In a potted transformer, each end of the aluminium secondary windings is welded to a flexible copper lead. The lead's other end lies open in a damp wiring room. Each joint needs a seal before the unit is potted.

All positions run along the joint from the aluminium's tip, positive toward the winding.

- Aluminium: two enamelled wires side by side, 11.2 x 2 mm together, bared from 0 to 12 mm.
- Copper strands, 10 mm²: welded flat under the aluminium from 0 to 12 mm, 11.2 x 1 mm. From 0 to -4 mm they are loose and gather to 4.2 mm across.
- Lead jacket: silicone under a glass braid, 6.5 mm across, starting at -4 mm.
- A braided glass sleeve, 14 x 8 mm inside and cut to suit, goes over the joint.
- Thin potting resin must not creep along the strands, nor damp reach the weld.
- Up to 155 °C.
- Four per unit, 8,000 a year.

The loose strands are the weak place. Between them run fine channels that would draw potting resin up into the lead and stiffen it, and later carry damp to a joint of copper and aluminium, which corrodes when wet. So the seal has to fill the strands as well as cover them.

I use a class 180 epoxy paste, brushed on and worked in between the strands. A paste stays where it is put, while a thin resin would itself run along the lead. The glass sleeve slides over it wet and holds it in shape, 14 x 8 mm.

The seal is 26 mm long. It starts 4 mm up on sound enamel, covers the 12 mm weld and the 4 mm of loose strands, and ends 6 mm along the lead's braid, which it soaks and grips. So no bare metal is left at either end. The cover is thinnest, about 0.7 mm, at the corners of the flattened strands and around the jacket.

The model, in CadQuery:

```python
"""Secondary splice resin."""

import cadquery as cq

SECONDARY_WIRE = (5.6, 2)
SECONDARY_STRANDS = 2  # aluminium wires, side by side
SECONDARY_PAIR = (SECONDARY_STRANDS * SECONDARY_WIRE[0], SECONDARY_WIRE[1])
SPLICE_L, SPLICE_FAN = 12, 4  # the weld's lap, and the loose strands between it and the lead's insulation
X_SPLICE_T = 1
SEAL_ON_ENAMEL, SEAL_ON_BRAID = 4, 6
TAIL_STRAIGHT = SEAL_ON_ENAMEL + SPLICE_L
SLEEVE_L = TAIL_STRAIGHT + SPLICE_FAN + SEAL_ON_BRAID
WIDE_SLEEVE = (14, 8)
X_LEAD_D = 6.5
X_STRANDS_D = 4.2


def splice_resin(bore, wire, strands, lead):
    """Fills a sleeve round the wire, the strands and the end of the lead's jacket."""
    wire_end = cq.Workplane("YZ").rect(*wire).extrude(TAIL_STRAIGHT)
    jacket = cq.Workplane("YZ").workplane(offset=-SPLICE_FAN).circle(lead / 2).extrude(-SEAL_ON_BRAID)
    return (
        cq.Workplane("YZ")
        .workplane(offset=TAIL_STRAIGHT)
        .slot2D(*bore)
        .extrude(-SLEEVE_L)
        .cut(wire_end)
        .cut(strands)
        .cut(jacket)
    )


def make_secondary_splice_resin():
    return splice_resin(WIDE_SLEEVE, SECONDARY_PAIR, make_secondary_splice(), X_LEAD_D)


def splice(wire, packed, strands):
    """A lead's stripped end along x, packed flat under the wire, which ends at x = 0."""
    z = -(wire[1] + packed) / 2
    weld = cq.Workplane("YZ").moveTo(0, z).rect(wire[0], packed).extrude(SPLICE_L)
    fan = (
        cq.Workplane("YZ")
        .moveTo(0, z)
        .rect(wire[0], packed)
        .workplane(offset=-SPLICE_FAN)
        .circle(strands / 2)
        .loft()
    )
    return fan.union(weld)


def make_secondary_splice():
    return splice(SECONDARY_PAIR, X_SPLICE_T, X_STRANDS_D)


result = make_secondary_splice_resin()
```
